- Fixed inside a switch's door, it pushes a safety pawl out of the way when the door shuts.
- Datum: the door's inner face, door shut. The pawl's edge that faces the door must then be held 79 mm behind it, about 29 mm along the pawl from its pivot.
- The pawl is 2.28 mm thick, pushes back with 9 N and can go 3 mm further without harm. Held up to 2 mm less far back, it still frees the switch. With the door open it springs about 10 mm forward.
- The door is 1.52 mm steel, hinged along its lower edge. The hinge axis is 17 mm behind the datum and 191 mm below the contact point, so the striker arrives on an arc.
- Painted together with the door; indoor use; 500 a year.

Nine newtons is almost nothing, so reach and aim decide the shape. A plain angle does it: a leg 79 mm long, and a 24 mm flange that gives the spot welds room on the door. It is 2.28 mm S235, laser-cut, bent once, then welded and powder coated with the door.

The width comes from the arc. The tip is 62 mm behind the hinge axis and 191 mm above it, so over the pawl's 10 mm of travel it also drifts 10 × 62 / 191 = 3.2 mm across the pawl's edge. At 22 mm wide, the tip covers the 2.28 mm pawl through all of that, with several millimetres left for the hang of the door.

The leg's end is cut square. If the leg is long or the door sits deep, the pawl's 3 mm of spare travel takes that up. If the leg is short or the door stands off, the pawl still frees the switch up to 2 mm short of its place.

The part in build123d (millimetres):

```python
"""Pawl striker. z = 0 is the door's inner face; z points out of the switch, and x up."""

from build123d import *

LINK = 2.28
DEPTH = 168
PAWL = Vector(56, 84)
PAWL_W = 10


def bent(plane, points, t, radius=None):
    """Section of a bent strip: the points follow one face, and the metal lies to their left."""
    points = [Vector(p) for p in points]
    radii = radius if isinstance(radius, list) else [radius or t] * (len(points) - 2)
    lefts = [Vector(a.Y - b.Y, b.X - a.X).normalized() for a, b in zip(points, points[1:])]
    with BuildSketch(plane) as section:
        with BuildLine():
            for depth in (0, t):
                here = points[0] + lefts[0] * depth
                for corner, r, a, b in zip(points[1:], radii, lefts, lefts[1:]):
                    reach = r + t if a.cross(b).Z > 0 else -r
                    centre = corner + (a + b) * reach / (1 + a.dot(b))
                    arc = [centre + way * (depth - reach) for way in (a, (a + b).normalized(), b)]
                    Line(here, arc[0])
                    here = ThreePointArc(*arc) @ 1
                Line(here, points[-1] + lefts[-1] * depth)
            for end in (0, -1):
                Line(points[end], points[end] + lefts[end] * t)
        make_face()
    return section.sketch


with BuildPart() as striker:
    extrude(bent(Plane.YZ, [(0, PAWL.Y + PAWL_W / 2 - DEPTH), (0, 0), (-24, 0)], LINK), 11, both=True)

result = striker.part
```
